This housing bolts a planetary gearbox to a machine, carries the front output bearing and holds the fixed ring gear. Stations run rearward from the mounting face.

- Machine: pilot 50 g6, 7 high; 60 mm square flange; four 5.5 mm holes on a 70 mm circle. M5 cap screws, heads 8.5 mm, come from behind.
- Lip seal 30 x 45 x 5, from -6.5 to -1.5.
- Ball bearing 20 x 52 x 15, from 1.5, fitted from behind.
- Three 48-tooth planets: module 0.5, 20 degrees, shift -0.5, 10 wide, centred at 25.9, 15 from the axis.
- Input housing at 35.5: spigot 55 x 3.7; four M2.5 screws at radius 30.9, first at 58.5 degrees; 3 mm dowel at -58.5 degrees.
- Loads: 36 N m on the ring; 2.95 kN radial and 760 N forward on the bearing.
- Washed with water jets; greased for life.
- 3,000 a year.

The ring needs 2 x 15 / 0.5 + 48 = 108 teeth. Cutting them into the housing saves a separate ring and its joint, so the housing is heat-treated 420 stainless steel, which also stands washing. It is turned, milled and then cut. Nothing is quenched afterwards, so the teeth stay true to the ground seats.

The teeth have a tip circle of 52.7 mm, which lets the 52 mm bearing pass with 0.35 mm a side. The bearing's seat makes the ring blind, so a relief 4.5 mm long and 55.4 mm wide in front of the teeth lets the cutter run out; it later holds grease. There 2.3 mm of wall remains at the flats.

A 3 mm web separates seal and bearing. Behind the 6 mm flange, the corners are notched to 20 mm from the centre planes, so the bolt heads have room and the lobes beside them still hold the M2.5 threads.

CAD program (FreeCAD, mm):

```python
"""Gear housing."""

import FreeCAD as App
import Part
from FreeCAD import Vector
from math import acos, cos, degrees, dist, pi, radians, sin, tan

K5 = 0.01
G5 = 0.005
LEAD, EDGE = 0.5, 0.3  # lead-in chamfer, broken edge
PITCH = {2: 0.4, 2.5: 0.45, 3: 0.5, 4: 0.7, 5: 0.8, 8: 1.25}
TAP_DRILL = {2: 1.6, 2.5: 2.05, 3: 2.5, 4: 3.3, 5: 4.2, 8: 6.8}
DRILL_POINT = 140
DOWEL_D = 3
DOWEL_PLAY = 0.1
DOWEL_HOLE_L = 3.5
DOWEL_HOLE = DOWEL_D + DOWEL_PLAY
FRONT_BEARING = (20, 52, 15)
OUTPUT_SEAL = (30, 45, 5)  # DIN 3760: shaft, bore, width
MODULE = 0.5
PRESSURE_ANGLE = 20
SHIFT = 0.5
SUN_TEETH = 12
PLANET_TEETH = 48
RING_TEETH = SUN_TEETH + 2 * PLANET_TEETH
RING_TIP, RING_ROOT = 52.7, MODULE * (RING_TEETH + 2.5 - 2 * SHIFT)
FACE_WIDTH = 10
PLANET_PLAY = 0.2
WASHER_T = 1.2
WASHER_SEAT = 0.9
MESH_AT = 20.5
MESH_END = MESH_AT + FACE_WIDTH + 2 * (WASHER_T - WASHER_SEAT) + PLANET_PLAY
SIDE, FLANGE_T, FLANGE_CORNER, BOLT_CIRCLE, BOLT_HOLE = 60, 6, 80, 70, 5.5
PILOT_D, PILOT_L = 50, 7
BODY_CORNER = 69
NOTCH = 20
NOTCH_R = 5
BODY_END = 35.5
SPIGOT_D = 55
SEAL_FLOOR, WEB_BORE, FRONT_BEARING_AT, SEAT_END = -1.5, 37, 1.5, 16
HOUSING_OUTSIDE = [(PILOT_D - K5, -PILOT_L, LEAD), (PILOT_D - K5, 0), (FLANGE_CORNER, 0), (FLANGE_CORNER, FLANGE_T), (BODY_CORNER, FLANGE_T),
                   (BODY_CORNER, BODY_END)]
HOUSING_INSIDE = [(OUTPUT_SEAL[1], -PILOT_L, EDGE), (OUTPUT_SEAL[1], SEAL_FLOOR), (WEB_BORE, SEAL_FLOOR), (WEB_BORE, FRONT_BEARING_AT),
                  (FRONT_BEARING[1] + G5, FRONT_BEARING_AT), (FRONT_BEARING[1] + G5, SEAT_END - 1), (RING_TIP, SEAT_END),
                  (RING_TIP, MESH_END, LEAD), (SPIGOT_D, MESH_END), (SPIGOT_D, BODY_END, LEAD)]
PILOT_RELIEF = (PILOT_D - 0.6, -1, 1)
RING_RELIEF = (55.4, SEAT_END, MESH_AT - SEAT_END)  # each stroke that cuts the ring ends here; it then holds grease
CASE_SCREW = 2.5
CASE_SCREW_R = 30.9
CASE_SCREW_ANGLE = 58.5
CASE_THREAD = 6


def polar(radius, angle):
    return Vector(radius * cos(radians(angle)), radius * sin(radians(angle)), 0)


def circle_of(radius, count, start=0):
    return [polar(radius, start + 360 * k / count) for k in range(count)]


def on_face(z, points, shape):
    return [shape.translated(p + Vector(0, 0, z)) for p in points]


def corners(profile):
    """The (radius, z) points of a closed turned profile, with its chamfers drawn out."""
    plain, points = [(p[0] / 2, p[1]) for p in profile], []
    for k, (r, z) in enumerate(plain):
        if len(profile[k]) == 2:
            points.append((r, z))
            continue
        for other in plain[k - 1], plain[(k + 1) % len(plain)]:
            share = profile[k][2] / dist(other, (r, z))
            points.append((r + (other[0] - r) * share, z + (other[1] - z) * share))
    return points


def half_section(points):
    """The face between (radius, z) points, on the XZ plane."""
    points = [Vector(r, 0, z) for r, z in points]
    return Part.Face(Part.makePolygon(points + points[:1]))


def turned(face):
    return face.revolve(Vector(0, 0, 0), Vector(0, 0, 1), 360)


def section(outside, inside=None):
    """Half of a turned piece's section, from its outer and inner profiles, both listed from front to rear."""
    inside = inside or [(0, outside[0][1]), (0, outside[-1][1])]
    return half_section(corners(outside + inside[::-1]))


def open_profile(profile):
    """The (radius, z) points of an inner profile, with the chamfers at its ends."""
    return corners([(profile[0][0] + 4, profile[0][1]), *profile, (profile[-1][0] + 4, profile[-1][1])])[1:-1]


def bore(inside):
    """Half of the section of the room that an inner profile leaves."""
    points = open_profile(inside)
    return half_section([(0, points[0][1]), *points, (0, points[-1][1])])


def groove(bottom, z, width, depth=1):
    """The section of a groove: outward from its bottom, or inward with a negative depth."""
    return section([(bottom + 2 * depth, z), (bottom + 2 * depth, z + width)], [(bottom, z), (bottom, z + width)])


def drilled(d, depth, length=0, major=0):
    """The section of a blind hole from z = 0 downward, with its drill point; the first length of it at a thread's major diameter."""
    mouth = [(major, 0), (major, -length), (d, -length)] if major else [(d, 0)]
    return section([(0, 0), *mouth, (d, -depth)], [(0, -depth - d / 2 / tan(radians(DRILL_POINT / 2)))])


def drill_depth(size, thread):
    return thread + 2 * PITCH[size]


def blind_hole(d, depth, length=0, major=0):
    return turned(drilled(d, depth, length, major))


def tapped_hole(size, thread):
    return blind_hole(TAP_DRILL[size], drill_depth(size, thread), thread, size)


def square_block(side, corner, z, height):
    """A square block whose corners are turned off."""
    block = Part.makeBox(side, side, height, Vector(-side / 2, -side / 2, z))
    return block.common(Part.makeCylinder(corner / 2, height, Vector(0, 0, z)))


def notched_block(z, height):
    """The gearbox's body: the corners are notched for the heads of the mounting bolts."""
    notch = Part.makeBox(SIDE / 2, SIDE / 2, height, Vector(NOTCH, NOTCH, z))
    inner = [e for e in notch.Edges if abs(e.CenterOfMass.x - NOTCH) < 0.001 and abs(e.CenterOfMass.y - NOTCH) < 0.001]
    notch = notch.makeFillet(NOTCH_R, inner)
    notches = [notch.rotated(Vector(0, 0, 0), Vector(0, 0, 1), 90 * k) for k in range(4)]
    return square_block(SIDE, BODY_CORNER, z, height).cut(notches)


def tooth_outline(teeth, shift, root, tip):
    """Involute teeth between two diameters, the first one on +x. For a ring these are its gaps."""
    alpha = radians(PRESSURE_ANGLE)
    base, half = MODULE * teeth / 2 * cos(alpha), (pi / 2 + 2 * shift * tan(alpha)) / teeth
    start = root / 2  # outside the base circle
    radii = [start + (tip / 2 - start) * (k / 5) ** 1.5 for k in range(6)]
    flank = [(r, degrees(half + tan(alpha) - alpha - tan(acos(base / r)) + acos(base / r))) for r in radii]
    foot, top, edges = flank[0][1], flank[-1][1], []
    step = 360 / teeth
    for k in range(teeth):
        at = 360 * k / teeth
        sides = []
        for side in -1, 1:
            curve = Part.BSplineCurve()
            curve.interpolate([polar(r, at + side * a) for r, a in flank])
            sides.append(curve.toShape())
        tip_arc = Part.Arc(*[polar(tip / 2, at + side * top) for side in (-1, 0, 1)]).toShape()
        root_arc = Part.Arc(*[polar(root / 2, at + a) for a in (foot, step / 2, step - foot)]).toShape()
        edges += [sides[0], tip_arc, sides[1], root_arc]
    return Part.Face(Part.Wire(edges))


def ring_outline(root=RING_ROOT):
    return tooth_outline(RING_TEETH, -SHIFT, RING_TIP, root)


def rim(part, z):
    """The outer edges of a block's flat face at a height."""
    return [e for e in part.Edges if abs(e.CenterOfMass.z - z) < 0.001]


BOLT_HOLES = circle_of(BOLT_CIRCLE / 2, 4, 45)
CASE_SCREWS = circle_of(CASE_SCREW_R, 4, CASE_SCREW_ANGLE)
CASE_DOWEL = polar(CASE_SCREW_R, -CASE_SCREW_ANGLE)

flange = square_block(SIDE, FLANGE_CORNER, 0, FLANGE_T)
flange = flange.makeChamfer(EDGE, rim(flange, 0))
body = notched_block(FLANGE_T, BODY_END - FLANGE_T)
pilot = turned(section(HOUSING_OUTSIDE[:2]))
housing = flange.fuse(body).fuse(pilot).removeSplitter()

housing = housing.cut(turned(bore(HOUSING_INSIDE)))
housing = housing.cut(turned(groove(*PILOT_RELIEF)))
housing = housing.cut(turned(groove(*RING_RELIEF, -2))).removeSplitter()

bolt_hole = turned(section([(BOLT_HOLE + 2 * EDGE, 0), (BOLT_HOLE, EDGE), (BOLT_HOLE, FLANGE_T + 1)]))
housing = housing.cut(on_face(0, BOLT_HOLES, bolt_hole))
housing = housing.cut(on_face(BODY_END, CASE_SCREWS, tapped_hole(CASE_SCREW, CASE_THREAD)))
housing = housing.cut(on_face(BODY_END, [CASE_DOWEL], blind_hole(DOWEL_HOLE, DOWEL_HOLE_L)))

ring = ring_outline().translated(Vector(0, 0, MESH_AT - 1)).extrude(Vector(0, 0, MESH_END - MESH_AT + 2))
housing = housing.cut(ring)

result = housing.removeSplitter()
Part.show(result)
```
